- Joins a small camera, about 55 g in all, to the wrist sleeve of a robot hand. The camera must come off without opening the sleeve.
- Datum: the foot of the camera case's flat back; z up, y toward the wrist.
- The case has two screw holes on its centre line at z = 19 and 51, for 2 mm screws from inside it.
- The sleeve's flat face is at y = 3. It has a dovetail groove, 14.4 mm wide at the mouth, 16.9 at the floor and 3.2 deep, open below and ending at z = 55.5.
- Under the groove, the sleeve's rim has a pocket 25.4 mm wide, up to z = 17 and in to y = 11.2. Pilot holes for 2 mm screws go up from it at x = ±9.5, y = 8.
- Nothing may hang below z = 12, where the arm begins.
- The camera's lead and its plug, 6.2 x 2.7 mm, pass through at z = 43.4.
- 20 a year, indoors.

The groove takes tilting and sideways loads, so the screws only keep the bracket from sliding out downward. It is a plate 25 mm wide and 2.9 thick, with a dovetail 14 to 16.5 mm wide running its full height from z = 17 to 55. That leaves 0.2 mm of play a side.

At the bottom, a foot 3 mm thick turns 11 mm inward into the sleeve's pocket. Two screws go up through it. Its underside is at z = 14, so the 1.6 mm screw heads below it stay clear of the arm. That leaves 0.4 mm, too little for a screwdriver, and the arm also bars the bracket's way down. So the hand is taken off the arm first; the sleeve itself stays closed.

The case's screws bite through the plate into the dovetail, where there is 6 mm of material instead of 2.9. A window of 8 x 5 mm lets the plug through.

PLA is enough for half a newton. Printed on the face that the case lies on, the dovetail builds upward. The upper edges are chamfered to find the groove.

The model, in build123d:

```python
"""Camera bracket. Slides up into the sleeve's dovetail, and is screwed into a pocket of its rim."""

from build123d import *

TAPPER, NECK_TAPPER, PILOT_RUN_OUT = 2, 2.9, 0.8
SCREW_HOLES = {TAPPER: (4.4, 2.3, 1.6), NECK_TAPPER: (6.2, 3.3, 2.3)}
LONG = 8
LEAD_IN = 0.4
FAR = 60
WIDE_HOLE = 2.6
SLEEVE_FLAT = 32
CAMERA_Y = -35
CASE_BACK = 2
MOUNT_W, MOUNT_TOP, DOVETAIL, FOOT_T, CAMERA_LEAD_Z = 25, 55, (14, 16.5, 3), 3, 43.4
FOOT_L, FOOT_Z, FOOT_SCREW, CASE_SCREW_Z = 11, (14, 14 + FOOT_T), (9.5, 8), (19, 51)  # the foot and its screws lie above the sleeve's rim
LEAD_WINDOW = (4, (CAMERA_LEAD_Z - 2.5, CAMERA_LEAD_Z + 2.5))
UP, DOWN = (Align.CENTER, Align.CENTER, Align.MIN), (Align.CENTER, Align.CENTER, Align.MAX)
CUT = Mode.SUBTRACT


def facing(at, way):
    """A place whose z axis points the given way."""
    return Plane(at, z_dir=way).location


case_screws = [facing((0, -CASE_BACK, z), (0, -1, 0)) for z in CASE_SCREW_Z]
foot_screws = [facing((s * FOOT_SCREW[0], FOOT_SCREW[1], FOOT_Z[0]), (0, 0, -1)) for s in (-1, 1)]


def block(x, y, z, mode=Mode.ADD):
    """A box between two limits on each axis; one number stands for that much to each side."""
    limits = [sorted(v) if isinstance(v, tuple) else (-v, v) for v in (x, y, z)]
    with Locations(tuple(low for low, _ in limits)):
        Box(*(high - low for low, high in limits), align=Align.MIN, mode=mode)


def profile(plane, corners, rounds=()):
    """A polygon on a plane; rounds are (corner number, radius)."""
    with BuildSketch(plane) as sketch:
        Polygon(*corners, align=None)
        for k, r in rounds:
            fillet(sketch.vertices().sort_by_distance((*corners[k], 0))[0], r)
    return sketch.sketch


def screw_holes(places, grip, length, d=TAPPER, sink=FAR, wide=False):
    """Head recess, clearance hole and pilot hole for tapping screws whose heads bear at these places."""
    recess, clear, pilot = SCREW_HOLES[d]
    with Locations(*places):
        if sink:
            Cylinder(recess / 2, sink, align=UP, mode=CUT)
        if grip:
            Cylinder((WIDE_HOLE if wide else clear) / 2, grip, align=DOWN, mode=CUT)
        if length:
            Cylinder(pilot / 2, length + PILOT_RUN_OUT, align=DOWN, mode=CUT)


def dovetail(gap):
    neck, wide, deep = DOVETAIL
    half = [(neck / 2 + gap, -0.1), (neck / 2 + gap, deep / 4), (wide / 2 + gap, 3 * deep / 4), (wide / 2 + gap, deep + gap)]
    return half + [(-x, y) for x, y in half[::-1]]


def cut_lead_window(y):
    """The camera's lead and its plug pass through case, bracket and sleeve."""
    block(LEAD_WINDOW[0], y, LEAD_WINDOW[1], CUT)


thick, low = -SLEEVE_FLAT - CAMERA_Y - 0.1, FOOT_Z[1]
with BuildPart() as part:
    block(MOUNT_W / 2, (0, thick), (low, MOUNT_TOP))
    block(MOUNT_W / 2, (0, FOOT_L), FOOT_Z)
    extrude(profile(Plane((0, thick + 0.1, low)), dovetail(0)), MOUNT_TOP - low, dir=(0, 0, 1))
    chamfer(part.faces().sort_by(Axis.Z)[-1].edges(), LEAD_IN)
    cut_lead_window(FAR)
    screw_holes(case_screws, CASE_BACK, LONG, sink=0)
    screw_holes(foot_screws, FOOT_T, 0, sink=0)

result = part.part
```
